The rear of a mobile platform needs a panel for switches, aerial and radar. 100 a year, indoors.

Datum: vehicle's middle, y right, z up from the floor. The outer face is at x 285.
- Opening: z 76.8 to 219.2; y ±131 between the frame's walls, which end at z 188, and ±131.4 above them.
- Frame plate behind, open above z 122 between y ±107: M4 threads at y ±119, z 88 and 208.
- Emergency stop at y 0, z 186: 22.3 mm hole. Its backing plate needs four M3 threads on a 35 mm square. It is struck with 40 N; fingers of the deck stand 0.4 mm behind the panel, at y ±26 to ±42.
- At z 186: isolator at y 66, push button at y -58, key switch at y -90, all for 22.3 mm holes. Isolator and key switch have a lug on top, 2.9 mm wide, reaching 12.7 mm from the centre.
- Aerial: M12 stud at y 66, z 143.
- Radar: face 56 x 38 mm, flush, centred at y 0, z 141. Metal blocks it.
- At least 800 mm² of vents.

Everything here is a hole in a flat face, so one laser-cut sheet does it: 2 mm 5052-H32, painted, 261.2 x 140 mm. That leaves 0.4 mm at each side between the walls, 0.8 mm at each side over them, and 1.2 mm above and below.

Metal would blind the radar, so it gets a window of 57 x 39 mm, half a millimetre clear all round.

A 2 mm sheet is thin for M3 threads. The stop's backing plate therefore screws into clinch nuts, in four drilled 4.2 mm holes. The sheet need not resist the blow alone: after 0.4 mm it rests on the deck's fingers.

The isolator and key switch are turned by hand and would twist loose in round holes. Notches 3.2 mm wide above these two take their lugs.

The vents are nine upright slots of 36 x 3 mm at 7 mm pitch, about 950 mm² together. They fill the free field at y -72, beside the radar.

The model, in CadQuery:

```python
"""Rear panel. With holes for stop button, isolator, reset button, the brake release's key switch and aerial, with vents and a window for the rear radar.
x = 0 on its outer face and +x inward, so y runs to the vehicle's left, against the brief's; z is from the floor."""

import cadquery as cq

SIDES = (-1, 1)  # either way from a middle
TAIL_SILL = 122
SHEET = 2
PANEL_HALF, PANEL_Z, PANEL_TOP = 130.6, 78, 218
PANEL_SCREW_Y = 119
PANEL_SCREWS_Z = (88, 208)
STOP_Z = 186
STOP_SCREWS = 35
STOP_HOLE = 22.3
NOTCH_W, NOTCH_TOP = 3.2, 24.1 - STOP_HOLE / 2  # keyway against turning, for isolator and key switch
ISOLATOR_Y, RESET_Y, RELEASE_Y, VENT_Y, LOWER_ROW_Z = 66, -58, -90, -72, 143  # y as in the vehicle; vents and aerial are in the lower row
RADAR_W = 56
RADAR_H = 38
CLEAR = {3: 3.4, 4: 4.5, 5: 5.5, 6: 6.6, 8: 9}

STOP_PATTERN = [(a * STOP_SCREWS / 2, STOP_Z + b * STOP_SCREWS / 2) for a in SIDES for b in SIDES]
PANEL_FIXING = [(s * PANEL_SCREW_Y, z) for s in SIDES for z in PANEL_SCREWS_Z]
REAR_PANEL_HOLES = {"tail": (CLEAR[4], PANEL_FIXING), "switches": (STOP_HOLE, [(-y, STOP_Z) for y in (0, ISOLATOR_Y, RESET_Y, RELEASE_Y)]),
                    "antenna": (12.3, [(-ISOLATOR_Y, LOWER_ROW_Z)]), "clinch": (4.2, STOP_PATTERN)}


def rounded_plate(width, height, z):
    """A plate of the sheet's thickness, with its middle at height z and its corners rounded."""
    return cq.Workplane("YZ", origin=(0, 0, z)).rect(width, height).extrude(SHEET).edges("|X").fillet(1)


panel_blank = rounded_plate(2 * PANEL_HALF, PANEL_TOP - PANEL_Z, (PANEL_Z + PANEL_TOP) / 2)
window = rounded_plate(RADAR_W + 1, RADAR_H + 1, TAIL_SILL + RADAR_H / 2)
vents = (
    cq.Workplane("YZ")
    .pushPoints([(-VENT_Y + 7 * k, LOWER_ROW_Z) for k in range(-4, 5)])
    .slot2D(36, 3, 90)
    .extrude(SHEET)
)
notches = (
    cq.Workplane("YZ")
    .pushPoints([(-y, STOP_Z + NOTCH_TOP / 2) for y in (ISOLATOR_Y, RELEASE_Y)])
    .rect(NOTCH_W, NOTCH_TOP)
    .extrude(SHEET)
)

panel = panel_blank.cut(window).cut(vents).cut(notches)
for diameter, points in REAR_PANEL_HOLES.values():
    panel = panel.cut(cq.Workplane("YZ").pushPoints(points).circle(diameter / 2).extrude(SHEET))

result = panel
```
